Design the screw that closes a breaker's main terminal. It turns on the spot: its tip presses on a copper tongue while a steel cage climbs along its thread and clamps the conductor. Distances run forward from the tongue's front face.

- The cage is tapped M6 x 1 through 3.6 mm. It starts against the tongue and travels 9.6 mm forward.
- The case's front wall has its inner face at 18.1 mm. A 7 mm hole in it admits the screwdriver.
- The screw must not fall out when the terminal is fully open.
- Installers use either a size 2 cross bit or a 1.2 x 6.5 mm blade.
- Tightening torque: 4 Nm, which gives about 3.3 kN of thrust.
- Indoor cabinet, with occasional retightening.
- 360,000 a year.

With the terminal closed, the cage's front is 9.6 + 3.6 = 13.2 mm from the tongue. The thread therefore runs 13.3 mm from the tip, and the head starts at 14.5 mm, where the cage cannot reach it.

The head is 7.8 mm across and sits behind a 7 mm hole, so the case holds the screw captive. Round the hole its bevelled rim stands about 0.4 mm behind the wall, so the screw barely moves when it is undone.

A cross recess 2.8 mm deep takes the bit. A slot 1.3 mm wide and 1.5 mm deep runs right across the head for the blade.

In the thread's 4.8 mm core, 3.3 kN gives about 185 MPa and 4 Nm of twist about the same in shear. Combined, that is some 375 MPa. I harden the screw to class 8.8, which yields at 640 MPa.

At this volume it is cold headed from 23MnB4 wire and thread rolled, then zinc plated.

The model, in build123d:

```python
"""Terminal screw."""

from contextlib import contextmanager
from math import cos, radians, sin
from build123d import *

THREAD = 6
SCREW_L = 14.5
HEAD_D = 7.8
HEAD_H = 3.5
CROSS, CROSS_DEEP, CROSS_CONE = [(2.9, -0.55), (2.9, 0.55), (1, 0.55), (0.55, 1)], 2.8, (1.9, 1.2)  # for an ISO 4757 size 2 bit
SLOT_W, SLOT_DEEP = 1.3, 1.5  # for a 1.2 x 6.5 blade
CUT = Mode.SUBTRACT
SIDE = (Plane((0, 0, 0), x_dir=(0, -1, 0), z_dir=(-1, 0, 0)), Vector(1, 0, 0))  # (-y, z), drawn along x
PLAN = (Plane.XY, Vector(0, 0, 1))  # (x, y), drawn along z


def turned(point, angle, about=(0, 0)):
    c, s = cos(radians(angle)), sin(radians(angle))
    return (about[0] + point[0] * c - point[1] * s, about[1] + point[0] * s + point[1] * c)


@contextmanager
def layer(start, end, taper=0, mode=Mode.ADD, view=SIDE):
    """A sketch at start, extruded to end; it narrows by taper degrees."""
    plane, way = view
    with BuildSketch(Plane(way * start, plane.x_dir, plane.z_dir), mode=Mode.PRIVATE) as sketch:
        yield sketch
    solids = [Solid.extrude(face, way * (end - start)) for face in sketch.sketch.faces()]
    if taper:
        neutral = Plane(way * start, z_dir=way * (end - start))
        solids = [s.draft([f for f in s.faces() if abs(f.normal_at().dot(way)) < 0.5], neutral, taper) for s in solids]
    add(solids, mode=mode)


def poly(*corners, mode=Mode.ADD):
    """A polygon; a third number rounds its corner."""
    face = Face(Wire.make_polygon([c[:2] for c in corners]))
    for a, b, radius in (c for c in corners if len(c) == 3):
        face = face.fillet_2d(radius, [face.vertices().sort_by_distance((a, b, 0))[0]])
    add(face if face.normal_at().Z > 0 else -face, mode=mode)


def round_piece(profile):
    with BuildPart() as piece:
        with BuildSketch(Plane.XZ):
            poly(*profile)
        revolve(axis=Axis.Z)
    return piece.part


def screw_profile(shank, length, head, height):
    top = length + height
    return [(0, 0), (shank / 2 - 0.3, 0), (shank / 2, 0.3), (shank / 2, length), (head / 2, length),
            (head / 2, top - 0.7), (head / 2 - 0.4, top - 0.25), (head / 2 - 1.2, top), (0, top)]


def cross_recess():
    return [turned(p, a) for a in range(0, 360, 90) for p in CROSS]


def terminal_profile():
    top = SCREW_L + HEAD_H
    return [*screw_profile(THREAD, SCREW_L, HEAD_D, HEAD_H)[:-1], (CROSS_CONE[0], top), (CROSS_CONE[1], top - CROSS_DEEP), (0, top - CROSS_DEEP)]


top = SCREW_L + HEAD_H
with BuildPart() as screw:
    add(round_piece(terminal_profile()))
    with layer(top, top - CROSS_DEEP, mode=CUT, view=PLAN):
        poly(*cross_recess())
    with layer(top, top - SLOT_DEEP, mode=CUT, view=PLAN):
        Rectangle(HEAD_D + 1, SLOT_W)

result = screw.part
```
